The rotor iron of this motor is split into three equal blocks, 69 mm long together, and I want one design for all three. That makes 36,000 a year.

The blocks are shrunk onto a shaft of 24.02 mm. Each carries ten arc magnets, 3 mm thick, 31° wide and 22.9 mm long, with an inside radius of 20.52 mm. They are glued on and must be evenly spaced without a fixture. An aramid band goes over them at 23.5 mm radius.

The stator has twelve teeth. To calm the cogging, each block must sit 2° further round than the one before, set by the blocks themselves. The end rings that close the rotor have a recess 37 mm across and 1.3 mm deep toward the iron.

Peak torque is 9.55 N m for the three, at up to 6000 rpm. The field in this iron is nearly steady.

A nearly steady field does not call for thin sheets, so each block can be solid. Pressed and sintered steel gives the ribs, studs and pits straight from the tool, and only the bore is ground.

The block is 41 mm across and 23 mm long. Ten ribs, 1.7 mm wide and 1 mm high, fill the 5° spaces between magnets and set their pitch. They end well below the magnets' outer face, so the band lies on magnets only.

Two studs on one end, 3 mm across and 1 mm high, stand 2° round from the matching pits on the other. Stacking the blocks therefore sets the skew. They lie at 16.2 mm radius, inside the end ring's recess.

The bore is 24 mm, 0.02 mm tight. At about 40 MPa of pressure a block holds 0.1 × 40 × π × 24 × 22 × 12 = 80 N m, against its share of 3.2 N m, so it needs no key.

The model, in build123d:

```python
"""Rotor core. One of three blocks. Its ribs space the magnets, and its studs enter the pits of the next block."""

from math import cos, radians, sin
from build123d import *

CORE_DRAFT = 3
DISH_DRAFT = 10
PLAY = 0.2  # the pits are this much deeper than the studs are high
LEAD, BORE_LEAD = 0.4, 0.5  # corner radius of the ribs, and lead-in chamfer of the bore
SHEETS = 138
SHEET_T = 0.5
CORE_SEAT_D = 24
CORE_D = 41
MAGNET_ARC = 31
POLES = 10
ROWS = 3
SKEW = 2
CORE_RIB = (1.7, 1)  # between two magnets, wide and high
STUD_R, STUD_D, STUD_H, STUD_PLAY = 16.2, 3, 1, 0.1  # two studs turn the next block on by the skew
STACK_L = SHEETS * SHEET_T
ROW_L = STACK_L / ROWS


def polar(r, angle):
    return r * cos(radians(angle)), r * sin(radians(angle))


def circle_of(r, count, first=0):
    return [polar(r, first + k * 360 / count) for k in range(count)]


def core_pins(points, d, z, depth, taper=CORE_DRAFT):
    with BuildPart() as pins:
        with BuildSketch(Plane.XY.offset(z)):
            with Locations(*points):
                Circle(d / 2)
        extrude(amount=depth, taper=taper)
    return pins.part


def rings_at(part, *corners):
    """The circular edges at these (radius, z)."""
    return [edge for edge in part.edges().filter_by(GeomType.CIRCLE) if any(abs(edge.radius - r) + abs(edge.arc_center.Z - z) < 0.01 for r, z in corners)]


def core_section(z=0.0):
    width, height = CORE_RIB
    with BuildSketch(Plane.XY.offset(z)) as section:
        Circle(CORE_D / 2)
        with PolarLocations(CORE_D / 2, POLES, (MAGNET_ARC + 360 / POLES) / 2):
            RectangleRounded(2 * height, width, LEAD)
    return section.sketch


with BuildPart() as core:
    extrude(core_section(), amount=ROW_L)
    Hole(CORE_SEAT_D / 2)
    chamfer(rings_at(core, (CORE_SEAT_D / 2, 0), (CORE_SEAT_D / 2, ROW_L)), BORE_LEAD)
    add(core_pins(circle_of(STUD_R, 2, SKEW), STUD_D, ROW_L, STUD_H, DISH_DRAFT))
    add(core_pins(circle_of(STUD_R, 2), STUD_D + STUD_PLAY, 0, STUD_H + PLAY, DISH_DRAFT), mode=Mode.SUBTRACT)

result = core.part
```
